In a spring-applied holding brake, a disc turns with the motor's shaft until it is squeezed between two steel faces. Stations are from the fixed plate's friction face, positive toward the armature, in mm.

- Fixed plate: from −4.7 to 0, bore 66.
- Armature: flat face at 5.0 when closed, pressed on by 1,380 N. Disc thickness sets the 0.2 mm release gap.
- Hub: external teeth, module 2, 26 teeth, 20° pressure angle, each cut 0.08 thin at the pitch circle for play, from −15.6 to 4.4, with a chamfered end. The disc must slide on it, and go on blind.
- Three posts, 9 diameter, on a 96 circle.
- Hold at least 28 N m, also hot.
- Runs free at up to 3,800 rpm, at about 118 °C.
- 3,000 a year.

Friction does the work, so the whole disc is phenolic friction compound, pressed hot in a shut mould. No lining has to be bonded on. Both faces are then machined to 5.0 mm, because that thickness sets the gap.

An outside of 85 mm clears the posts by 1 mm. The two contact rings have a mean radius of 36.9 mm: 2 × 1,380 × 0.0369 gives 41 N m at a coefficient of 0.4, and still 30 N m at 0.3. Pressure on the fixed plate is 0.6 N/mm².

The hub ends inside the disc, so the flat part alone would engage only 4.4 mm of tooth. A 63 mm boss, 4 mm long, stands in the plate's bore and brings that to 8.4 mm, lead-ins included. The teeth are broached, and a 1.5 mm cone at the boss's mouth helps them find the hub.

The model, in FreeCAD:

```python
"""Friction disc."""

import math

import FreeCAD as App
import Part
from FreeCAD import Vector

DRAFT = 1.0
DISC_T = 5
DISC_STOCK = 0.4
DISC_BOSS_D, DISC_BOSS_L, TOOTH_LEAD_IN, TOOTH_STOCK = 63, 4, 1.5, 0.3
DISC_D = 85
HUB_MODULE = 2
HUB_TEETH = 26
HUB_PITCH_R = HUB_MODULE * HUB_TEETH / 2


def polar(r, angle):
    return r * math.cos(math.radians(angle)), r * math.sin(math.radians(angle))


def run(height, angle):
    """How far a face that leans by the angle moves over a height."""
    return height * math.tan(math.radians(angle))


def half_section(*corners):
    """The section (radius, z) of a turned shape."""
    points = [Vector(r, 0, z) for r, z in corners]
    return Part.Face(Part.makePolygon(points + points[:1]))


def ring_section(bore, outside, z0, z1):
    return half_section((bore / 2, z0), (outside / 2, z0), (outside / 2, z1), (bore / 2, z1))


def turned(section):
    return section.revolve(Vector(0, 0, 0), Vector(0, 0, 1), 360)


def disc_teeth():
    """The disc's toothed bore: straight flanks that meet the hub's at the pitch circle."""
    half = HUB_PITCH_R * math.radians(90 / HUB_TEETH)
    lean = math.tan(math.radians(20 - 90 / HUB_TEETH))
    gap = [(HUB_PITCH_R + out, half - out * lean) for out in (-0.8 * HUB_MODULE, 1.2 * HUB_MODULE)]
    gap = [*[(x, -y) for x, y in gap], *gap[::-1]]
    return [(x * c - y * s, x * s + y * c) for k in range(HUB_TEETH) for c, s in [polar(1, 360 * k / HUB_TEETH)] for x, y in gap]


def disc_lead_in():
    """The cone at the front of the disc's teeth; (radius, z)."""
    tips = HUB_PITCH_R - 0.8 * HUB_MODULE
    return [(tips + TOOTH_LEAD_IN, -DISC_BOSS_L), (tips - 1, TOOTH_LEAD_IN + 1 - DISC_BOSS_L)]


def friction_disc_moulding():
    low, high, boss = -DISC_STOCK, DISC_T + DISC_STOCK, DISC_BOSS_D / 2
    bore = HUB_PITCH_R - 0.8 * HUB_MODULE - TOOTH_STOCK
    return turned(half_section((bore - run(high + DISC_BOSS_L, DRAFT), high), (bore, -DISC_BOSS_L),
                               (boss - run(DISC_BOSS_L, 2), -DISC_BOSS_L), (boss, low),
                               (DISC_D / 2 - run(high - low, DRAFT), low), (DISC_D / 2, high)))


def make_friction_disc():
    """Faced on both sides, since its thickness sets the air gap; its teeth are broached. The springs press it flat on the fixed plate, at 0.6 N/mm2."""
    mouth, end = disc_lead_in()
    disc = friction_disc_moulding()
    disc = disc.cut(Part.makeCylinder(DISC_D, DISC_STOCK + 1, Vector(0, 0, DISC_T)))
    disc = disc.cut(turned(ring_section(DISC_BOSS_D + 1, DISC_D + 2, -DISC_BOSS_L, 0)))
    disc = disc.cut(Part.makeCone(mouth[0], end[0], end[1] - mouth[1], Vector(0, 0, mouth[1])))
    reach = DISC_T + DISC_BOSS_L
    points = [Vector(x, y, -reach) for x, y in disc_teeth()]
    broach = Part.Face(Part.makePolygon(points + points[:1])).extrude(Vector(0, 0, 2 * reach))
    return disc.cut(broach).removeSplitter()


result = make_friction_disc()
Part.show(result)
```
